- Holds a clear two-legged light pipe over two status lamps and keeps each lamp's light to its own leg.
- Datum: x back from the board's front edge, y from the lamps' line, z from the board's top.
- Lamps at x 5.0 and 10.4. The pipe's legs are 2.6 mm square with a 0.3 mm chamfer round the foot, come down over them to z 1.2, and are pushed in from above. A bar between the legs comes to rest at z 3.4.
- Board 1.57 thick, with unplated 1.3 mm holes at (3.5, -2.1) and (8.7, 2.1); nothing may show below it.
- Room: y -2.7 to 3.5; ahead of x 4.5 and below z 2 it widens to y -3.5.
- Flame class V0, air to 55 °C, 2,000 a year.

To keep the lamps apart the holder must be opaque and reach the board, so it is a black polycarbonate V0 moulding with a pocket round each lamp. There are 2.6 mm of solid plastic between the pockets.

The block is 10.4 x 4.9 x 3.4 mm, with 0.5 degree of draft on its sides. Its top is the seat for the pipe's bar.

Each pocket is 2.8 mm square, so a leg enters freely. Four small ribs stand in to 2.51 mm across. They crush by 0.09 mm in all on the 2.6 mm leg. Its chamfered foot leads it in between them, and they grip over 1.9 mm of the 2.2 mm that it reaches in.

Two pegs, one on each long side, hold the block to the board and keep it from turning. They are 1.2 mm thick, with ribs measuring 1.39 mm across for the 1.3 mm holes. At 1.5 mm long they end inside the board. Low bosses carry them where they stand beyond the block's sides.

The model, in CadQuery:

```python
"""Pipe holder."""

import cadquery as cq

STATUS_GUIDES = [(5, 5.6, 0), (10.4, 9.9, 6)]
STATUS_W = 2.6
FOOT_Z = 1.2
PEG_D = 1.2
PEG_L = 1.5
PEG_HOLE = 1.3
RIB_D, RIB_L, CRUSH, POCKET, POCKET_R = 0.4, 1.2, 0.09, 2.8, 0.3  # crush ribs on the pegs and in the holder
HOLDER_X, HOLDER_W, HOLDER_H, HOLDER_PEGS = (2.5, 12.9), 4.9, 3.4, [(3.5, -2.1), (8.7, 2.1)]


def peg():
    """Hangs from z = 0: a pilot with four crush ribs."""
    pilot = cq.Workplane("XY").circle(PEG_D / 2).extrude(-PEG_L).faces("<Z").chamfer(0.25)
    ribs = (
        cq.Workplane("XY")
        .rect(2 * PEG_D, RIB_D)
        .extrude(-RIB_L)
        .union(cq.Workplane("XY").rect(RIB_D, 2 * PEG_D).extrude(-RIB_L))
        .intersect(cq.Workplane("XY").circle((PEG_HOLE + CRUSH) / 2).extrude(-RIB_L))
    )
    return pilot.union(ribs)


post = peg()
outline = cq.Sketch().rect(HOLDER_X[1] - HOLDER_X[0], HOLDER_W).vertices().fillet(0.5)
holder = (
    cq.Workplane("XY", origin=(sum(HOLDER_X) / 2, 0, 0))
    .placeSketch(outline)
    .extrude(HOLDER_H, taper=0.5)
)
feet = cq.Workplane("XY").pushPoints(HOLDER_PEGS).circle(PEG_HOLE / 2 + 0.2).extrude(FOOT_Z)
holder = holder.union(feet)
for x, y in HOLDER_PEGS:
    holder = holder.union(post.translate((x, y, 0)))

pockets = (
    cq.Workplane("XY")
    .pushPoints([(x, 0) for x, _, _ in STATUS_GUIDES])
    .rect(POCKET, POCKET)
    .extrude(HOLDER_H)
    .edges("|Z")
    .fillet(POCKET_R)
)
rib_r = (STATUS_W - CRUSH + RIB_D) / 2
pocket_ribs = (
    cq.Workplane("XY")
    .pushPoints(
        [
            (x + dx, dy)
            for x, _, _ in STATUS_GUIDES
            for dx, dy in [(rib_r, 0), (0, rib_r), (-rib_r, 0), (0, -rib_r)]
        ]
    )
    .circle(RIB_D / 2)
    .extrude(HOLDER_H)
)
holder = holder.cut(pockets.cut(pocket_ribs))

result = holder
```
